A lithium pouch cell sits on the flat foam flank of a flying toy, and children's fingers must not reach it. Design its cover.

The pouch is 22.5 x 12 x 5 mm, with its long edges rounded 1.5 mm, and lies on a 1 mm foam pad. Three leads, 0.6 mm thick and 1.25 mm apart, leave the middle of one short end about 2.7 mm above the flank. From the pouch's centre there is 11.8 mm of flank above and 12.7 mm to the circuit board below.

The cover must not press on the pouch, even at its corners. The owner never opens it. It should weigh less than 0.4 g, since the whole bird weighs about 12.3 g. Landings on carpet will knock it. Yearly need: 200,000.

The mass limit settles the process. The cover has some 880 mm² of surface: with 0.25 mm polystyrene walls that is 0.23 g, while a moulding with 0.7 mm walls would weigh 0.64 g. So it is vacuum formed from impact polystyrene, which dents before it cracks. The sheet must start at 0.45 mm, because forming stretches 490 mm² of it to those 880 mm² and so thins it to 0.25 mm on average.

Inside there is 0.5 mm of room over the pouch and round its sides at the top, and more at the foot because the walls lean 4° to leave the tool. The plan corners have a 2 mm radius, small enough to clear the pouch's own corners. The top edge is rounded 1.5 mm, so the sheet does not thin sharply there.

A 1.8 mm flange round the foot takes the glue and makes the cover 28 x 17.5 mm, well inside the space on the flank. At one end a tunnel, 4.4 mm wide at its top and 4 mm high, runs out through the flange for the leads and is too narrow for a finger.

The model, in FreeCAD:

```python
"""Cell cover. A blister that is glued to the body by its flange, so that fingers do not reach the pouch."""

from math import radians, tan

import FreeCAD as App
import Part
from FreeCAD import Vector

PAD_T = 1
CELL_L = 22.5
CELL_W = 12
CELL_T = 5
COVER_T, COVER_PLAY, COVER_DRAFT, COVER_R, COVER_FLANGE, COVER_TUNNEL = 0.25, 0.5, 4, 1.5, 1.8, (4.4, 4)  # the tunnel lets the leads out
COVER_CORNER_R = 2  # in plan, clear of the corners of the pouch


def rounded_rectangle(length, width, r, z):
    """A wire round the z axis, at height z."""
    x, y = length / 2, width / 2
    up = Vector(0, 0, 1)
    return Part.Wire([
        Part.makeLine(Vector(x, r - y, z), Vector(x, y - r, z)),
        Part.makeCircle(r, Vector(x - r, y - r, z), up, 0, 90),
        Part.makeLine(Vector(x - r, y, z), Vector(r - x, y, z)),
        Part.makeCircle(r, Vector(r - x, y - r, z), up, 90, 180),
        Part.makeLine(Vector(-x, y - r, z), Vector(-x, r - y, z)),
        Part.makeCircle(r, Vector(r - x, r - y, z), up, 180, 270),
        Part.makeLine(Vector(r - x, -y, z), Vector(x - r, -y, z)),
        Part.makeCircle(r, Vector(x - r, r - y, z), up, 270, 360),
    ])


def blister(wall, reach):
    """The room for the cell and the tunnel for its leads, which runs to x = reach; with a wall, their outside."""
    high, slope = PAD_T + CELL_T + COVER_PLAY + wall, tan(radians(COVER_DRAFT))
    grow = 2 * (COVER_PLAY + wall + (high - wall) * slope)
    length, width, corner_r = CELL_L + grow, CELL_W + grow, COVER_CORNER_R + wall
    inset = high * slope
    room = Part.makeLoft([
        rounded_rectangle(length, width, corner_r, 0),
        rounded_rectangle(length - 2 * inset, width - 2 * inset, corner_r - inset, high),
    ], True, True)
    room = room.makeFillet(COVER_R + wall, [e for e in room.Edges if e.CenterOfMass.z > high - 0.01])

    tunnel_h = COVER_TUNNEL[1] + wall
    bottom = COVER_TUNNEL[0] / 2 + wall + COVER_TUNNEL[1] * slope
    top = bottom - tunnel_h * slope
    profile = Part.makePolygon([
        Vector(0, -bottom, 0),
        Vector(0, bottom, 0),
        Vector(0, top, tunnel_h),
        Vector(0, -top, tunnel_h),
        Vector(0, -bottom, 0),
    ])
    tunnel = Part.Face(profile).extrude(Vector(reach, 0, 0))
    tunnel = tunnel.makeFillet(COVER_R + wall, [
        e for e in tunnel.Edges
        if e.CenterOfMass.z > tunnel_h - 0.01 and abs(e.Length - reach) < 0.001
    ])
    return room.fuse(tunnel).removeSplitter()


COVER_RIM = COVER_PLAY + (PAD_T + CELL_T + COVER_PLAY) * tan(radians(COVER_DRAFT)) + COVER_FLANGE

reach = CELL_L / 2 + COVER_RIM
cover_w = CELL_W + 2 * COVER_RIM
cover = Part.makeBox(2 * reach, cover_w, COVER_T, Vector(-reach, -cover_w / 2, 0))
cover = cover.fuse(blister(COVER_T, reach)).removeSplitter()
cover = cover.cut(blister(0, reach + COVER_FLANGE)).removeSplitter()

result = cover
Part.show(result)
```
